A facade-washing robot needs a weather-resistant flap over its battery, opened by hand for every change of pack; 150 a year. The pack is sealed to IP67 and the bay around it drains, so the flap must shed water but need not seal. Measured from the pack's centre line on the glass plane (x across, y up, z out), the skin under the flap is a sphere of radius 1,650 centred at y 132, z -1,372, and the opening in the 2.8 mm panels that lie on it runs from x -187.5 to 187.5 and y -76.5 to 78.5, with two hinge recesses 39 wide at x ±97 that reach 28.5 further up. The flap rests on the skin outside x ±168, a hinge leaf is glued under it at the recesses, a turn button grips its lower edge, and it must clear the pack's handle, which reaches x ±65, y ±10 and z 282.5, in sun, rain and detergent.

The handle stands about 10 mm above the skin, so a plain spherical panel would hit it. I raise a flat-topped bulge to z 288. With a 2.8 mm wall its inside lies at 285.2, which leaves 2.7 mm over the handle.

ASA stands sunlight, and vacuum forming needs only a single-sided tool at 150 a year. The bulge's sloping sides release from that tool, and its flat top gives the panel a face to lie on while the outline is routed.

The outline is 372 x 152 mm, which leaves a 1.5 mm seam all round and an 18 mm bearing strip on each side. The seam has no gasket, and above and below the pack it opens straight into the bay, so some water gets in there. Two tabs, 36 wide and 24 long, carry the hinge leaf; the recesses leave them room to swing.

The model, in FreeCAD:

```python
"""Hatch. The origin lies on the glass, 92 mm above the pack's centre line: y here is the brief's y less 92."""

import math
import FreeCAD as App
import Part
from FreeCAD import Vector

DEPTH = 288
DECK_TOP = 130
SPINE_HALF, SPINE_TOP, SPINE_BOTTOM = 210, 508, 484
POD_X, POD_HALF = 409, 202
R_NOSE, R_WAIST, R_POD, R_TAIL = 74, 75, 52, 62
DRAFT, DRAFT_TAIL, DRAFT_FLANK = 4, 8, 28
CROWN_R, CROWN_Y, CROWN_Z, SHELL_EDGE_R = 1650, 40, 278, 28
COVER_WALL = 2.8
HATCH_Y = (-167, -15)
HATCH_HALF = 186
TAB_X, TAB_W, TAB_L = 97, 36, 24
BULGE = (-93, (322, 128, 38), (256, 44, 18), 2, DEPTH)


def cos(a):
    return math.cos(math.radians(a))


def tan(a):
    return math.tan(math.radians(a))


def rounded(corners, z):
    """A wire at a height through corners (x, y, radius)."""
    points = [Vector(x, y, z) for x, y, r in corners]
    arcs = []
    for i, p in enumerate(points):
        r = corners[i][2]
        back = (points[i - 1] - p).normalize()
        ahead = (points[(i + 1) % len(points)] - p).normalize()
        inward = (back + ahead).normalize()
        half = back.getAngle(ahead) / 2
        reach = r / math.tan(half)
        arcs.append((p + back * reach, p + inward * (r / math.sin(half) - r), p + ahead * reach))
    edges = []
    for i, (start, middle, end) in enumerate(arcs):
        edges.append(Part.LineSegment(arcs[i - 1][2], start).toShape())
        edges.append(Part.Arc(start, middle, end).toShape())
    return Part.Wire(edges)


def both_sides(half):
    """The right half of an outline, and its mirror image."""
    return [*half, *((-x, y, r) for x, y, r in reversed(half))]


def crown_face(shape):
    return next(f for f in shape.Faces if isinstance(f.Surface, Part.Sphere))


def crown(lift):
    ball = Part.makeSphere(CROWN_R + lift)
    ball.Placement = App.Placement(Vector(0, CROWN_Y, CROWN_Z - CROWN_R), App.Rotation(Vector(0, 1, 0), 90))
    return ball


def shell_plan(z, grow=0.0):
    """The shell's outline at a height, grown square to its walls."""
    side, tail, flank = (grow / cos(a) - (z - DECK_TOP) * tan(a) for a in (DRAFT, DRAFT_TAIL, DRAFT_FLANK))
    return both_sides([
        (SPINE_HALF + side, -SPINE_BOTTOM - tail, R_TAIL + grow),
        (SPINE_HALF + side, -POD_HALF - flank, R_WAIST - grow),
        (POD_X + side, -POD_HALF - flank, R_POD + grow),
        (POD_X + side, POD_HALF + flank, R_POD + grow),
        (SPINE_HALF + side, POD_HALF + flank, R_WAIST - grow),
        (SPINE_HALF + side, SPINE_TOP + side, R_NOSE + grow),
    ])


def body_form(grow):
    """The solid under the shell's outer face, or under a face parallel to it."""
    form = Part.makeLoft([rounded(shell_plan(z, grow), z) for z in (DECK_TOP, DEPTH)], True, True)
    form = form.common(crown(grow))
    return form.makeFillet(SHELL_EDGE_R + grow, crown_face(form).Edges)


def pad(foot, top, shift, low, high, edge_r, grow):
    """A flat-topped swelling with sloping sides and a round edge, grown square to its faces."""
    runs = ((foot[0] - top[0]) / 2, (foot[1] - top[1]) / 2 - shift, (foot[1] - top[1]) / 2 + shift)
    side, upper, lower = (grow * math.tan(math.atan2(high - low, run) / 2) for run in runs)

    def section(size, y, z):
        w, l, r = size
        return rounded(both_sides([(w / 2 + side, y - l / 2 - lower, r + side), (w / 2 + side, y + l / 2 + upper, r + side)]), z + grow)

    swelling = Part.makeLoft([section(foot, 0, low), section(top, shift, high)], True, True)
    rim = [e for e in swelling.Edges if e.CenterOfMass.z > high + grow - 0.01]
    return swelling.makeFillet(edge_r + grow, rim)


def hatch_plan():
    """A flap with two hinge tabs."""
    far_y, edge = HATCH_Y
    tip = edge + TAB_L
    inner, outer = TAB_X - TAB_W / 2, TAB_X + TAB_W / 2
    return both_sides([(inner, edge, 5), (inner, tip, 4), (outer, tip, 4), (outer, edge, 5), (HATCH_HALF, edge, 6), (HATCH_HALF, far_y, 6)])


def swelling(row, grow):
    y, foot, top, shift, height = row
    under = CROWN_Z - CROWN_R + math.sqrt(CROWN_R**2 - (y - CROWN_Y)**2) - 14
    return pad(foot, top, shift, under, height - COVER_WALL, 12, grow).translated(Vector(0, y, 0))


def hatch_form(grow):
    form = body_form(grow).fuse(swelling(BULGE, grow)).removeSplitter()
    # the crease where the bulge rises out of the crown
    y, foot = BULGE[:2]
    creases = [e for e in crown_face(form).Edges
               if abs(e.CenterOfMass.x) < foot[0] / 2 + 3 and abs(e.CenterOfMass.y - y) < foot[1] / 2 + 3]
    return form.makeFillet(16 - grow, creases)


outline = Part.Face(rounded(hatch_plan(), DECK_TOP + 20))

panel = outline.extrude(Vector(0, 0, DEPTH))
panel = panel.common(hatch_form(COVER_WALL))
panel = panel.cut(hatch_form(0))

result = panel.removeSplitter()
Part.show(result)
```
